Everything in a bench stand for hardness gauges stands on this base. Measured from the test axis at the top face, y rearward: a Ø18.94 mm column with an M8 tapped foot sits 15 mm deep at y 80, held from below by an M8 × 20 cap screw and 2 mm lock washer; two Ø10.02 mm knurled bushes, 10 mm long, press in at x ±36.3, y −16.9; a post with an 11 mm M6 stem screws in at y 40; and on the axis an M4 screw pulls down through a Ø11 mm spring whose top bears 3 mm below the face, with a Ø16 mm washer that needs a stop 10.5 mm below the face. Four Ø10 × 3 mm rubber feet go underneath; the column brings 10.8 N m, the limits are 140 × 180 mm and 3.4 kg, and 1,000 are needed a year for dry workshops.

A solid iron block of 120 × 160 × 30 mm weighs about 4 kg, over the limit, so I cast it hollow and land near 2.6 kg. Sand casting needs only a pattern, which suits 1,000 a year. The deck is 12 mm thick, enough for the M6 stem and the pressed bushes. The side and rear walls are 13 mm. The front wall is 19 mm, because the bevel above it would otherwise leave only about 9 mm of iron; now it leaves 13.

A 40 mm wide boss, joined to the rear wall, surrounds the column's socket, with 4.5 mm of floor between socket and screw seat. The hollow has 2° of draft so that the pattern draws, and 3 mm fillets at its roof. The outer sides lean in by 2° as well, because upright ones, 30 mm high, would drag on the sand. That makes the top about 1 mm a side smaller than the underside, and the walls keep their thickness all the way up. The spring's bore stops 3 mm below the top face, and a Ø24 mm spot face gives the washer its stop. The feet sit in recesses 2 mm deep, which keep them from being pushed off sideways.

CAD program (build123d, mm):

```python
"""Base. The origin is on the test axis at the underside; the top face is at z = 30."""

from math import cos, radians, sin
from build123d import *

DOWN = Rot(180, 0, 0)
BASE_W, BASE_L, BASE_H, BASE_FRONT, BASE_CORNER = 120, 160, 30, -53, 2  # at the underside; the draft takes the corners to about 1 at the top
BEVEL_L, BEVEL_H = 15, 14
DECK, WALL, FRONT_WALL, BOSS_D, HOLLOW_R, CAST_R, DRAFT = 12, 13, 19, 40, 10, 3, 2  # hollow underside; the outer sides have the same draft
FOOT_SEAT_D = 10.5
FOOT_SEAT_H = 2
FOOT_INSET = 9
BASE_Y = BASE_FRONT + BASE_L / 2
FEET = [(i * (BASE_W / 2 - FOOT_INSET), BASE_Y + j * (BASE_L / 2 - FOOT_INSET)) for i, j in ((-1, -1), (1, -1), (1, 1), (-1, 1))]
THROAT = 80
COLUMN_BORE = 19
SOCKET_H = 15
M8_CLEAR = 9
CAP_SEAT_D = 15
CAP_SEAT_H = 10.5
SUPPORT_R, SUPPORT_SPREAD = 40, 65
POST_AT, LEFT_AT, RIGHT_AT = [(SUPPORT_R * cos(radians(a)), SUPPORT_R * sin(radians(a))) for a in (90, 270 - SUPPORT_SPREAD, 270 + SUPPORT_SPREAD)]
SEAT_D = 10
POST_M = 6
STUD_PASS = 8
HOLD_SEAT_D = 11.5
HOLD_SEAT_Z = 27
HOLD_STOP_D = 24
HOLD_STOP_Z = 19.5


def base_hollow():
    """The cast hollow under the deck, which leaves a rim and the column's boss."""
    with BuildPart() as hollow:
        with BuildSketch() as mouth:
            with Locations((0, BASE_Y + (FRONT_WALL - WALL) / 2)):
                Rectangle(BASE_W - 2 * WALL, BASE_L - WALL - FRONT_WALL)
            with Locations((0, THROAT + BOSS_D / 2)):
                SlotCenterToCenter(BOSS_D, BOSS_D, rotation=90, mode=Mode.SUBTRACT)
            fillet(mouth.vertices().filter_by(lambda v: abs(v.Y - THROAT) > 1), HOLLOW_R)
        extrude(amount=BASE_H - DECK, taper=DRAFT)
        fillet(hollow.edges().group_by(Axis.Z)[-1], CAST_R)
    return hollow.part


with BuildPart() as base:
    with BuildSketch(), Locations((0, BASE_Y)):
        RectangleRounded(BASE_W, BASE_L, BASE_CORNER)
    extrude(amount=BASE_H, taper=DRAFT)
    split(bisect_by=Plane((0, BASE_FRONT, BASE_H - BEVEL_H), z_dir=(0, BEVEL_H, -BEVEL_L)))
    add(base_hollow(), mode=Mode.SUBTRACT)
    with Locations((0, THROAT, BASE_H)):
        Hole(COLUMN_BORE / 2, SOCKET_H)
    with Locations(Pos(0, THROAT) * DOWN):
        CounterBoreHole(M8_CLEAR / 2, CAP_SEAT_D / 2, CAP_SEAT_H)
    with Locations(DOWN):
        CounterBoreHole(STUD_PASS / 2, HOLD_SEAT_D / 2, HOLD_SEAT_Z)
        Hole(HOLD_STOP_D / 2, HOLD_STOP_Z)
    with Locations(LEFT_AT, RIGHT_AT):
        Hole(SEAT_D / 2)
    with Locations(POST_AT):
        Hole(POST_M / 2)
    with Locations(*FEET):
        Hole(FOOT_SEAT_D / 2, FOOT_SEAT_H)

result = base.part
```
